Where a service cable ends in our connector, its cut face is live and open to rain. Design what covers it. Cables are 5 to 11 mm across the insulation, and one part has to fit them all, pushed on by a gloved hand and filled with a little silicone grease. It should swallow at least 15 mm of cable.

It must stay tied to the connector before and during fitting. The connector offers a lug 3 mm thick with an opening 5.8 × 2.4 mm, reached from the outer edge through a slit 2.2 mm wide. From that lug the cover has to reach a cable end 50 mm away. Once in, the tie should not pull out by hand. Sun, −45 to +55 °C, 300,000 a year, cheap.

One soft moulding does both jobs, so I use a thermoplastic elastomer, injection moulded with cap, strap and anchor in one.

The cap is a cone about 31 mm long with walls of about 1 mm over most of its length, so it can stretch. Three inward lips, 9.2, 7.6 and 5.8 mm across, lie at increasing depth, and the bore ends in a parallel part of 4.4 mm. A thick cable is held by the outer lips, a 5 mm one by the parallel end. The lips are ramped on the mouth side to let the cable in. A 21 mm flange gives a glove something to push.

The strap, 2.8 × 2.4 mm, runs about 56 mm from flange to anchor. The anchor's neck is 5.8 mm wide to fill the lug's opening, with an eye through it so that it folds into the 2.2 mm slit. Behind the lug it ends in a button 11.5 mm wide, which cannot follow.

CAD program (build123d, mm):

```python
"""End cap."""

from math import cos, radians, sin, tan
from build123d import *

LUG_L = 3
FLANGE_D, STRAP_T, STRAP_W, STRAP_STRAIGHT, STRAP_L = 21, 2.4, 2.8, 54, 13
STRAP_BEND, STRAP_SLANT, STRAP_STEPS = 33, 45, 6  # moulded with its bend, about a slanted line
CAP_OUTSIDE = [(7.5, STRAP_T / 2), (4.5, 22), (4, 22.3), (2.2, 30)]
CAP_BORE = [(1.3, 28.7), (2.2, 26), (2.2, 20.5), (3.9, 19), (6.4, 1.5), (6.5, -STRAP_T / 2)]  # its parallel end grips cables of 5 to 6.5
CAP_LIPS = [(4.6, 2), (3.8, 8), (2.9, 16)]  # radius and z: they close on cables of 6 to 11, whose ends lie 15 deep or more
CAP_LIP_LAND, CAP_LIP_RAMP = 0.4, 35
YOKE_L, YOKE_W, ANCHOR_NECK_W, BUTTON_L, BUTTON_W, EYE_W, EYE_L = 9, 10.5, 5.8, 5, 11.5, 2.8, 6
LUG_PLAY = 0.1


def strap_place(t):
    """The strap's section, from t = 0 at the start of its bend to 1 at the anchor."""
    slant = radians(STRAP_SLANT)
    line, r = Vector(cos(slant), sin(slant), 0), STRAP_L * sin(slant) / radians(STRAP_BEND)
    return Pos(Vector(STRAP_STRAIGHT, 0, r) + line * STRAP_L * cos(slant) * t) * Location((0, 0, 0), line, -STRAP_BEND * t) * Pos(0, 0, -r)


def cap_outside():
    neck_end = YOKE_L + LUG_L + 2 * LUG_PLAY
    with BuildPart() as cap:
        with BuildSketch():
            Circle(FLANGE_D / 2)
            Rectangle(STRAP_STRAIGHT, STRAP_W, align=(Align.MIN, Align.CENTER))
        extrude(amount=STRAP_T / 2, both=True)
        with BuildSketch(Plane.XZ) as cone:
            Polygon((0, STRAP_T / 2), *CAP_OUTSIDE, (0, CAP_OUTSIDE[-1][1]), align=None)
            fillet(cone.vertices().sort_by_distance(CAP_OUTSIDE[-1])[0], 1)
        revolve(axis=Axis.Z)
        for i in range(STRAP_STEPS + 1):
            with BuildSketch(strap_place(i / STRAP_STEPS) * Plane.YZ.location):
                Rectangle(STRAP_W, STRAP_T)
        loft()
        with BuildSketch(strap_place(1)):  # yoke, neck and button; the eye lets the neck fold into the lug's slit
            Polygon((0, 0), (neck_end, 0), (neck_end, ANCHOR_NECK_W / 2), (YOKE_L, ANCHOR_NECK_W / 2), (YOKE_L, YOKE_W / 2),
                    (YOKE_L - 2, YOKE_W / 2), (0, STRAP_W / 2), align=None)
            mirror(about=Plane.XZ)
            with BuildLine():
                button = ThreePointArc((neck_end, -BUTTON_W / 2), (neck_end + BUTTON_L, 0), (neck_end, BUTTON_W / 2))
                Line(button @ 1, button @ 0)
            make_face()
            with Locations((neck_end - EYE_L / 2, 0)):
                SlotOverall(EYE_L, EYE_W, mode=Mode.SUBTRACT)
        extrude(amount=STRAP_T / 2, both=True)
    return cap.part


def cap_room():
    with BuildPart() as room:
        with BuildSketch(Plane.XZ):
            Polygon((0, CAP_BORE[-1][1]), *reversed(CAP_BORE), (0, CAP_BORE[0][1]), align=None)
            for r, z in CAP_LIPS:
                ramp = (FLANGE_D / 2 - r) * tan(radians(CAP_LIP_RAMP))
                Polygon((r, z), (r, z - CAP_LIP_LAND), (FLANGE_D / 2, z - CAP_LIP_LAND - ramp), (FLANGE_D / 2, z), align=None, mode=Mode.SUBTRACT)
        revolve(axis=Axis.Z)
    return room.part


with BuildPart() as cap:
    add(cap_outside())
    add(cap_room(), mode=Mode.SUBTRACT)

result = cap.part
```
